A chip conveyor's belt hangs between two roller chains, and each chain's loaded upper run needs a support along the casing's side wall. From the tail shaft's axis as datum, a middle line runs level to (1808, 0), climbs to (2322, 931) and ends at the head shaft at (2650, 1121), in mm; the roller centres run 49.8 mm above it, with bend radii of 200 mm at the first corner and 250 mm at the second. The rollers are 22.23 mm in diameter and 12.7 mm wide, centred 15 mm from the wall, and on each shaft a toothed wheel 112 mm in diameter and 12 mm wide turns in their plane. The head shaft is set outward by up to 10 mm to tension the belt. A jam can pull one chain with 1.2 kN, amid wet chips; 2,400 are needed a year.

The rollers need a continuous face that follows their path, so I bend flat bar to it. Mild steel S235 bends cold and welds to the wall.

The upper face lies 11.2 mm under the roller centres, their radius plus a little play. That gives it bend radii of 211 mm at the first corner and 239 mm at the second. The bar is 15 mm thick and is bent across that thickness. It stands 20 mm out from the wall and so carries 11.3 of the roller's 12.7 mm.

The pull presses hardest at the second bend, where the run curves over the track: 2 × 1,200 × sin 15.5° = 640 N, shared by three or four rollers. The welded bar takes that easily.

Each end stops 56 mm short of a shaft's axis, because the wheels turn in the same plane. About 5 mm then remains to the teeth at the bar's lower corner, and tensioning widens the gap at the head.

CAD program (FreeCAD, mm):

```python
"""Carrying track. The tail shaft's axis, the brief's datum, lies at x = 70, z = 355; z points up."""

import FreeCAD as App
import Part
from FreeCAD import Vector
from math import pi, sin, tan

HEAD_ANGLE = 30
GEARMOTOR_AT = (2577, 110, 1393)
CHAIN_PITCH = 12.7
CHAIN_SPAN = 13
BELT_PITCH = 38.1
WHEEL_TEETH = 8
TAIL_SHAFT, BELT_BENDS = (70, 355), [(1878, 355, 250), (2392, 1286, 200)]
Y = Vector(0, 1, 0)
GEARMOTOR = App.Placement(Vector(*GEARMOTOR_AT), App.Rotation(Y, -HEAD_ANGLE))
HEAD_SHAFT = GEARMOTOR * App.Placement(Vector(CHAIN_SPAN * CHAIN_PITCH, 0, 0), App.Rotation())


def about(middle, width):
    return (middle - width / 2, middle + width / 2)


def outline(corners):
    """A closed face in the XZ plane through corners (x, z, radius)."""
    spots, runs = [Vector(x, 0, z) for x, z, radius in corners], []
    for k, here in enumerate(spots):
        radius = corners[k][2]
        if not radius:
            runs.append([here])
            continue
        back = (spots[k - 1] - here).normalize()
        ahead = (spots[(k + 1) % len(spots)] - here).normalize()
        half = back.getAngle(ahead) / 2
        middle = (back + ahead).normalize()
        runs.append([
            here + back * (radius / tan(half)),
            here + middle * (radius / sin(half) - radius),
            here + ahead * (radius / tan(half)),
        ])
    edges = []
    for k, run in enumerate(runs):
        if (run[0] - runs[k - 1][-1]).Length > 1e-6:
            edges.append(Part.LineSegment(runs[k - 1][-1], run[0]).toShape())
        if len(run) == 3:
            edges.append(Part.Arc(*run).toShape())
    return Part.Face(Part.Wire(edges))


def beside(path, by):
    """The open path moved to its left."""
    spots = [Vector(p[0], 0, p[1]) for p in path]
    lefts = [(b - a).cross(Y).normalize() for a, b in zip(spots, spots[1:])]
    moved = [p + (a + b) * (by / (1 + a.dot(b))) for p, a, b in zip(spots, lefts[:1] + lefts, lefts + lefts[-1:])]
    return [(p.x, p.z) for p in moved]


def turns(path):
    """1 where the path turns left, -1 where it turns right, 0 at its ends."""
    spots = [Vector(p[0], 0, p[1]) for p in path]
    return [0, *(1 if (b - a).cross(c - b).y < 0 else -1 for a, b, c in zip(spots, spots[1:], spots[2:])), 0]


HEAD_CENTRE = (HEAD_SHAFT.Base.x, HEAD_SHAFT.Base.z)
BELT_LINE = [(*TAIL_SHAFT, 0), *BELT_BENDS, (*HEAD_CENTRE, 0)]
WHEEL_RADIUS = BELT_PITCH / sin(pi / WHEEL_TEETH) / 2
TRACK_WIDTH = 20
CARRYING_TRACK = 15
TREAD = 11.2
TRACK_OFF = WHEEL_RADIUS - TREAD - CARRYING_TRACK / 2
WHEEL_TIP = 112  # diameter of the tips


def belt_run(off):
    """The line that lies `off` above the middle between the belt's two runs."""
    return [(*p, bend[2] - turn * off) for p, bend, turn in zip(beside(BELT_LINE, off), BELT_LINE, turns(BELT_LINE))]


def belt_track(low, high):
    """A strip along the belt, between two heights over its middle line, that ends clear of the wheels."""
    track = outline(belt_run(low) + belt_run(high)[::-1]).extrude(Y * TRACK_WIDTH)
    room = Part.makeBox(WHEEL_TIP, 4 * TRACK_WIDTH, 2 * WHEEL_TIP, Vector(-WHEEL_TIP / 2, -2 * TRACK_WIDTH, -WHEEL_TIP))
    for (x, z), angle in ((TAIL_SHAFT, 0), (HEAD_CENTRE, -HEAD_ANGLE)):
        place = App.Placement(Vector(x, 0, z), App.Rotation(Y, angle))
        track = track.cut(room.transformed(place.toMatrix()))
    return track


result = belt_track(*about(TRACK_OFF, CARRYING_TRACK))
Part.show(result)
```
